Between a network card's steel faceplate frame and the roof of its server bay there is a gap of about 1 mm, which must be bridged electrically along some 60 mm while the card slides in and out, with little drag. The frame's top plate is 1 mm thick; measured from the card's front edge, it has seven windows centred at x = 3.4 mm, each 2.4 mm long and 4.3 mm wide and 9.5 mm apart, and its rear edge is at x = 12.7. Only 0.2 mm under the plate lies the metal shell of the card's network jack, over which the frame is pushed from ahead, with the strip already on it. The part must go on without tools or welding and stay on when the card is pulled out; 100,000 a year.

Many soft fingers follow an uneven roof better than one stiff spring. The strip has 13 at a pitch of 4.75 mm, joined by a narrow spine and parted by 0.45 mm slits. It is blanked from stainless spring steel 301 and formed on a multi-slide.

Each finger is an arch that rises 1.9 mm above the plate, so a 1 mm gap presses it to about half its height. Both flanks slope, and the card slides either way without snagging. The stock is only 0.05 mm thick. Stiffness grows with the cube of thickness, and 0.1 mm would drag eight times as much.

At the front, every second finger ends in a 4 mm tab that hooks 1.5 mm under the plate through a window. At the rear all fingers wrap the plate's edge and reach 2 mm under it. That hook is bent 0.06 mm off parallel so that its tip pinches the plate. It still reaches only 0.1 mm below the plate, half the room above the jack.

The part in FreeCAD (millimetres):

```python
"""Top EMI strip. Arched fingers on a spine, whose rear ends pinch the plate's edge; z = 0 is the plate's outer face."""

import math

import FreeCAD as App
import Part
from FreeCAD import Vector

SHEET = 1
WINDOW_X = 3.4
WINDOW_L = 2.4
LEAF_R = 0.4
STRIP_T = 0.05  # finger stock
STRIP_PITCH, STRIP_SLIT, STRIP_TAB_W = 4.75, 0.45, 4
TOP_FINGERS = 13
STRIP_FRONT, STRIP_CREST, STRIP_REAR = 4.2, 8.5, 13
STRIP_KNEE, STRIP_H, CREST_R = 0.6, 2.25, 4
SPINE_X, SPINE_W = 5.7, 1.1
HOOK_L, REAR_HOOK_L = 1.5, 2  # under the plate
REAR_HOOK_DROP = 0.06  # its tip pinches the plate, and its bend guides the frame onto the jack
LAND_X = STRIP_REAR - 0.3  # the plate's edge under a strip


def band(points, t, radii):
    """Section of bent sheet about a centre line, on XZ; radii are the inside radii, one for each bend."""
    points = [Vector(x, 0, z) for x, z in points]
    ways = [(b - a).normalize() for a, b in zip(points, points[1:])]

    # points of the centre line, each with the direction of the line there
    stations = [(points[0], ways[0])]
    for p, u, v, r in zip(points[1:-1], ways, ways[1:], radii):
        half, bend = u.getAngle(v) / 2, r + t / 2
        setback = bend * math.tan(half)
        inward = (v - u).normalize()
        stations += [
            (p - u * setback, u),
            (p + inward * (bend / math.cos(half) - bend), (u + v).normalize()),
            (p + v * setback, v),
        ]
    stations.append((points[-1], ways[-1]))

    left = [Vector(p.x - d.z * t / 2, 0, p.z + d.x * t / 2) for p, d in stations]
    right = [Vector(p.x + d.z * t / 2, 0, p.z - d.x * t / 2) for p, d in reversed(stations)]
    edges = []
    for side, following in ((left, right), (right, left)):
        start = side[0]
        for i in range(1, len(side) - 1, 3):
            edges.append(Part.LineSegment(start, side[i]).toShape())
            edges.append(Part.Arc(side[i], side[i + 1], side[i + 2]).toShape())
            start = side[i + 2]
        edges.append(Part.LineSegment(start, side[-1]).toShape())
        edges.append(Part.LineSegment(side[-1], following[0]).toShape())
    return Part.Face(Part.Wire(edges))


def strip_tabs(fingers):
    """Every second finger of an EMI strip hooks through a window of the frame."""
    return [(i - (fingers - 1) / 2) * STRIP_PITCH for i in range(0, fingers, 2)]


fingers = TOP_FINGERS

hook, length = -SHEET - STRIP_T / 2, fingers * STRIP_PITCH - STRIP_SLIT
heel = STRIP_H - STRIP_H * (STRIP_REAR - STRIP_CREST) / (LAND_X - STRIP_CREST) + STRIP_T / 4
line = [(WINDOW_X + WINDOW_L / 2 + HOOK_L, hook), (STRIP_FRONT, hook), (STRIP_FRONT, STRIP_KNEE),
        (STRIP_CREST, STRIP_H), (STRIP_REAR, heel), (STRIP_REAR, hook - REAR_HOOK_DROP), (LAND_X - REAR_HOOK_L, hook)]
section = band(line, STRIP_T, [LEAF_R, LEAF_R, CREST_R, LEAF_R, LEAF_R])
strip = section.translated(Vector(0, -length / 2, 0)).extrude(Vector(0, length, 0))

# between its tabs the front edge stands on the plate
tabs = [
    Part.makeBox(2 * STRIP_CREST, STRIP_TAB_W, 2 * SHEET, Vector(-STRIP_CREST, y - STRIP_TAB_W / 2, -2 * SHEET))
    for y in strip_tabs(fingers)
]
gaps = Part.makeBox(2 * STRIP_CREST, length, 2 * SHEET, Vector(-STRIP_CREST, -length / 2, -2 * SHEET)).cut(tabs)

spine = Part.makeBox(SPINE_W, length, 2 * STRIP_H, Vector(SPINE_X - SPINE_W / 2, -length / 2, -STRIP_H))
slits = Part.makeCompound([
    Part.makeBox(
        2 * STRIP_REAR + 1, STRIP_SLIT, 2 * STRIP_H,
        Vector(-STRIP_REAR - 0.5, (i - (fingers - 2) / 2) * STRIP_PITCH - STRIP_SLIT / 2, -STRIP_H),
    )
    for i in range(fingers - 1)
]).cut(spine)

result = strip.cut(gaps).cut(slits).removeSplitter()
Part.show(result)
```
